Floor and sides of a vending kiosk's pickup bin. x from the cabinet's middle, y inward from its front, z from its underside.
- Stands on a plate at z = 29, with M3 threads at x = -193 and 11, y = 15 and 146.
- Catches 100 g packs at 4 m/s from a shaft that begins at the cabinet wall, x = -297.7. Friction up to 0.65.
- Back plate at y = 168.8, from x = -252 to 76, lower left corner radius 29.
- Lid outside the sides, underside at z = 172.8. M3 screws: left at y = -40, right at y = -20, both z = 67 and 143; right also at y = 150, z = 158. The left ones are driven from the right.
- Flap: shut at y = -56.5; inside the bin it spans x = -249 to 68. A 7.1 mm stop peg in each side at y = 7.9, z = 151.1.
- Bearing in the left side at y = 24, z = 200, hole 10.3.
- Hands reach in. 500 a year.

One strip of 1.2 mm DC01 makes floor, both sides and the lead-in for the packs, so the only long weld is at the back plate. It is laser cut and folded, and the lower left corner is rolled to the back plate's radius of 29.

The shaft begins 46 mm left of the bin. Above z = 212 the left side therefore leans out at 55 degrees and ends at x = -295, close to the cabinet wall. A pack slides on a slope steeper than its friction; tan 55° is 1.43, against 0.65. In front of y = 12 this wing is cut away, and both sides end at z = 171.6, just under the lid.

The front edge at y = -52 stays 4.5 behind the shut flap. The left side's inner face lies at -250.8, which leaves the flap about 2 mm.

Two 6.5 mm holes in the right side let a straight driver reach the left lid screws. Edges are broken by 0.2 for the customer's hand.

The model, in build123d:

```python
"""Bin tub. Floor and sides; under the shaft the left side runs on as a sloping wing."""

import math
from build123d import *

WIDTH = 599
EDGE_BREAK, SMALL_HOLE = 0.2, 7.5  # blanks too large to tumble are brushed on both faces at the bench; small holes stay square
HALF = WIDTH / 2
BASE_TOP = 29
CLEAR_M3 = 3.4
NUT_M3 = 4.2
DRIVER_HOLE = 6.5  # passes a straight driver's blade
RELIEF = 2  # beside a flange that ends inside its blank
BIN_X, BIN_Y, BIN_TOP, BIN_T, BIN_CORNER = (-252, 76), (-52, 170), 174, 1.2, 29
BIN_SCREW_X, BIN_SCREW_Y = (-193, 11), (15, 146)
HOOD_SCREW_Y, HOOD_SCREW_Z, HOOD_REAR_SCREW = (-40, -20), (67, 143), (150, 158)  # left and right
CHUTE_Y = 10
CHUTE_LEFT, WING_Z, WING_SLOPE = -295, 212, 55  # the wing leads packs in from the left wall
PEG_D = 7.1
PEG_REACH = 68.4
BIN_IN = BIN_TOP - BIN_T  # underside of the hood
ROCKER_AT = (24, 200)
BUSH_D = 10
FLAP_T = 1.2
FLAP_OPEN = 75
ROD_D = 4
ROD_Y = -60
ROD_Z = 162
ROD_PLAY = 0.6


def mid(pair):
    return (pair[0] + pair[1]) / 2


def span(pair):
    return abs(pair[1] - pair[0])


def across(y):
    """The upright plane parallel to the wall at y; its normal points into the room."""
    return Plane.XZ.offset(-y)


def patch(xs, ys, radius=0):
    """A rectangle between two pairs of edges."""
    with BuildSketch() as shape:
        with Locations((mid(xs), mid(ys))):
            RectangleRounded(span(xs), span(ys), radius) if radius else Rectangle(span(xs), span(ys))
    return shape.sketch


def bent(corners, t, radii=None):
    """Section of folded sheet: one face runs through the corners, the metal lies to its left; radii are inside ones, one thickness if left out."""
    face = [Vector(corner) for corner in corners]
    ways = [(b - a).normalized() for a, b in zip(face, face[1:])]
    lefts = [Vector(-way.Y, way.X) for way in ways]
    other = [p + (a + b) * (t / (1 + a.dot(b))) for p, a, b in zip(face, lefts[:1] + lefts, lefts + lefts[-1:])]
    bends = list(zip(radii or [t] * len(ways), (a.cross(b).Z > 0 for a, b in zip(ways, ways[1:]))))
    with BuildSketch() as section:
        with BuildLine():
            FilletPolyline(*face, radius=[r + t * left for r, left in bends])
            FilletPolyline(*other, radius=[r + t * (not left) for r, left in bends])
            Line(face[0], other[0])
            Line(face[-1], other[-1])
        make_face()
    return section.sketch


def break_edges(sheet, t, size):
    """Chamfers the cut edges on both faces of a sheet, t thick; size 0 leaves it as the laser cuts it. Screw and clinch holes stay square."""
    if size:
        normals = {}
        for face in sheet.faces():
            for edge in face.edges():
                normals.setdefault(edge, []).append(face.normal_at(edge @ 0.5))
        square = [edge for edge, pair in normals.items() if abs(pair[0].dot(pair[-1])) < 0.01 and abs(edge.length - t) > 0.001]
        chamfer([edge for edge in square if not edge.is_closed or 2 * edge.radius > SMALL_HOLE], size)


def on_open_flap(along, off):
    """A point (y, z) so far along the open flap from its rod, and so far off its inner face."""
    turn, lift = math.radians(FLAP_OPEN), (ROD_D + ROD_PLAY) / 2 + FLAP_T + off
    return ROD_Y + lift * math.cos(turn) + along * math.sin(turn), ROD_Z + lift * math.sin(turn) - along * math.cos(turn)


PEG_AT = on_open_flap(PEG_REACH, PEG_D / 2)
LEFT_HOOD_SCREWS = [(HOOD_SCREW_Y[0], z) for z in HOOD_SCREW_Z]
RIGHT_HOOD_SCREWS = [(HOOD_SCREW_Y[1], z) for z in HOOD_SCREW_Z] + [HOOD_REAR_SCREW]
BIN_SCREWS = [(x, y) for x in BIN_SCREW_X for y in BIN_SCREW_Y]
edge_break = EDGE_BREAK

(left, right), t = BIN_X, BIN_T
wing = (CHUTE_LEFT, WING_Z + (left - CHUTE_LEFT) * math.tan(math.radians(WING_SLOPE)))
with BuildPart() as tub:
    with BuildSketch(across(BIN_Y[1] - t)):
        add(bent([wing, (left, WING_Z), (left, BASE_TOP), (right, BASE_TOP), (right, BIN_IN)], t, [t, BIN_CORNER - t, t]))
    extrude(amount=span(BIN_Y) - t)
    with BuildSketch(Plane.YZ):
        add(patch((BIN_Y[0], CHUTE_Y + RELIEF), (BIN_IN - t, wing[1] + RELIEF)))
    extrude(amount=-HALF, mode=Mode.SUBTRACT)
    with BuildSketch(Plane.YZ):
        add(patch((BIN_Y[0], BIN_Y[1]), (BIN_IN - t, BIN_IN)))
    extrude(amount=HALF, mode=Mode.SUBTRACT)
    with BuildSketch(Plane.YZ.offset(left)):
        with Locations(*LEFT_HOOD_SCREWS):
            Circle(CLEAR_M3 / 2)
        with Locations(PEG_AT):
            Circle(PEG_D / 2)
        with Locations(ROCKER_AT):
            Circle(BUSH_D / 2 + 0.15)
    extrude(amount=t, mode=Mode.SUBTRACT)
    with BuildSketch(Plane.YZ.offset(right)):
        with Locations(*RIGHT_HOOD_SCREWS):
            Circle(NUT_M3 / 2)
        with Locations(PEG_AT):
            Circle(PEG_D / 2)
        with Locations(*LEFT_HOOD_SCREWS):
            Circle(DRIVER_HOLE / 2)
    extrude(amount=-t, mode=Mode.SUBTRACT)
    with Locations(*[(x, y, BASE_TOP + t) for x, y in BIN_SCREWS]):
        Hole(CLEAR_M3 / 2, t)
    break_edges(tub, t, edge_break)

result = tub.part
```
